In a camping cutlery handle that parts lengthwise into two halves, this knife cuts, lifts 26 mm crown caps (6 mm high), and locks the halves while it is closed; 200,000 are needed a year. It turns 180 degrees toward +x on a 2.9 mm pin at (0, 0) in a 1.65 mm layer, against a 2.4 mm stop pin at (-2.5, 18.5) when closed and a spring's end at y = -3.95, x = -6.2 to -7.7, when open, with the spring's nose 4.8 mm from the pivot on the -x side and free to lift 1.2 mm. Two 4 mm stud heads stand in the layer at (1, 11.5) and (-4, 64): closed, the knife must hold the first against 50 N toward +y, and open, it must let both slide 4 mm that way. The edge, at least 55 mm long, takes 40 N at its middle and lies inside the handle when folded, under a 100 N grip on the blade's back at y = 56.

A stud head already stands in the knife's layer, so the tang can do the locking. A curved slot 4.6 mm wide, centred on the pivot, closes round the head with 0.3 mm to spare. Its wall pushes back through the pivot, so a pull does not turn the blade.

The slot leaves 6.2 mm of tang beside it. The 100 N grip loads the stop pin with 303 N and the pivot with 203 N: 203 x 11.5 / 9.6 = 240 MPa there.

The blade is 1.5 mm stainless 420, blanked, hardened, ground at 6 degrees a side and honed at 18. The edge is 63 mm long, faces the handle's back when folded, and clears the second stud by about 1.5 mm. Cutting pushes the tang's shoulder on to the open stop.

Hook and horn are blanked into the spine. The throat is 8.6 mm wide for a 6 mm cap, with full round corners against quench cracks.

The part in CadQuery (millimetres):

```python
"""Knife."""

import math
import cadquery as cq

TOOL_T = 1.5
SIDE = 9.5  # half the handle's width at the pivot
STOP_PIN = (-2.5, 18.5)
PIVOT_HOLE, PIN_HOLE = 3, 2.5
PIN_PLAY = 0.1  # every pin's shank is this much under its hole
LOCK_STUD = (1, 11.5)
LOCK_SLOT, LOCK_ARC = 4.6, 45  # width and degrees of the knife's slot round the lock stud's head
CAM_R, HEEL_R = 6, 0.8
FLAT = 4.2  # pivot to the tang's flats, which clear the nose
SHOULDER = 4  # pivot to the open stop
TRIM_PLAY = 0.05  # room at each stop for a trimmed tang; the nose takes it up
KICK_X = STOP_PIN[0] + (PIN_HOLE - PIN_PLAY) / 2 + TRIM_PLAY  # the closed stop
CORNER_R = 0.8
KICK = [(KICK_X, STOP_PIN[1] + 1.8, 1), (KICK_X, 7, 3)]
HEELS = [(-FLAT, 0.2, 3), (-8.5, -7, 0), (8, -7, 0), (8, -2.95, 0), (FLAT, -0.1, CORNER_R)]  # the round end is cut from this
TANG = [*KICK, (-FLAT, 4, 3), *HEELS, (FLAT, SHOULDER, CORNER_R), (SIDE, SHOULDER, CORNER_R)]
EDGE_X, HEEL_Y = -0.5, 22.5  # the bevels start past the kick
EDGE = [(7.8, 84.3, 0.5), (EDGE_X, 74, 26), (EDGE_X, HEEL_Y - 1, 1)]  # tip, belly, heel
WEDGE, HONE = (0.15, 6), (-0.05, 18)
SPINE = [(SIDE, 29, 70), (19.2, 56.3, 6), (15.8, 62.8, 0.9), (15.8, 54.4, 4.2), (7.2, 54.4, 4.2), (7.2, 68, 10), (13.9, 77.5, 1.2)]


def rounded(corners, close=True):
    """A line through corners, each with its radius."""
    points = [cq.Vector(x, y) for x, y, _ in corners]
    line = cq.Workplane("XY")
    for i, (corner, (_, _, radius)) in enumerate(zip(points, corners)):
        start = corner
        if radius:
            back = (points[i - 1] - corner).normalized()
            ahead = (points[(i + 1) % len(points)] - corner).normalized()
            half = back.getAngle(ahead) / 2
            start = corner + back * (radius / math.tan(half))
            middle = corner + (back + ahead).normalized() * (radius / math.sin(half) - radius)
            end = corner + ahead * (radius / math.tan(half))
        line = line.lineTo(start.x, start.y) if i else line.moveTo(start.x, start.y)
        if radius:
            line = line.threePointArc((middle.x, middle.y), (end.x, end.y))
    return line.close() if close else line.wire()


def tool_plan(corners):
    """The tang, running on into corners."""
    beyond = (
        cq.Workplane("XY")
        .center(0, -SIDE / 2)
        .rect(2 * SIDE, SIDE)
        .extrude(TOOL_T)
        .cut(cq.Workplane("XY").circle(CAM_R).extrude(TOOL_T))
    )
    return (
        rounded(TANG + corners)
        .extrude(TOOL_T)
        .cut(beyond)
        .edges("|Z")
        .filter(lambda e: e.Center().y < 0 and abs(math.hypot(e.Center().x, e.Center().y) - CAM_R) < 0.01)
        .fillet(HEEL_R)
        .cut(cq.Workplane("XY").circle(PIVOT_HOLE / 2).extrude(TOOL_T))
    )


def knife_plan():
    lock_r = math.hypot(*LOCK_STUD)
    lock_angle = math.degrees(math.atan2(LOCK_STUD[1], LOCK_STUD[0]))
    inner, outer = lock_r - LOCK_SLOT / 2, lock_r + LOCK_SLOT / 2

    def polar(r, turn):
        angle = math.radians(lock_angle + turn)
        return (r * math.cos(angle), r * math.sin(angle))

    lock = (  # the slot that closes over the lock stud
        cq.Workplane("XY")
        .moveTo(*polar(inner, 0))
        .threePointArc(polar(inner, LOCK_ARC / 2), polar(inner, LOCK_ARC))
        .tangentArcPoint(polar(outer, LOCK_ARC), relative=False)
        .threePointArc(polar(outer, LOCK_ARC / 2), polar(outer, 0))
        .tangentArcPoint(polar(inner, 0), relative=False)
        .close()
        .extrude(TOOL_T)
    )
    return (
        tool_plan(SPINE + EDGE)
        .cut(lock)
        .edges("|Z")
        .filter(lambda e: e.Center().x < 0 and abs(abs(math.hypot(e.Center().x, e.Center().y) - lock_r) - LOCK_SLOT / 2) < 0.01)
        .fillet(CORNER_R)  # its two lips
    )


def edge_path():
    """The line of the cutting edge, from the heel to beyond the tip."""
    (x, y, _), (belly_x, belly_y, _) = EDGE[:2]
    return rounded([(EDGE_X, HEEL_Y, 0), EDGE[1], (2 * x - belly_x, 2 * y - belly_y, 0)], close=False)


knife = knife_plan().translate((0, 0, -TOOL_T / 2))
for height, angle in (WEDGE, HONE):
    slope = math.tan(math.radians(angle))
    for side in (1, -1):
        bevel = (
            cq.Workplane("XZ", origin=(EDGE_X, HEEL_Y, 0))
            .polyline([
                (-0.2, side * (height - 0.2 * slope)),
                ((TOOL_T - height) / slope, side * TOOL_T),
                (-0.2, side * TOOL_T),
            ])
            .close()
            .sweep(edge_path().val())
        )
        knife = knife.cut(bevel)

result = knife
```
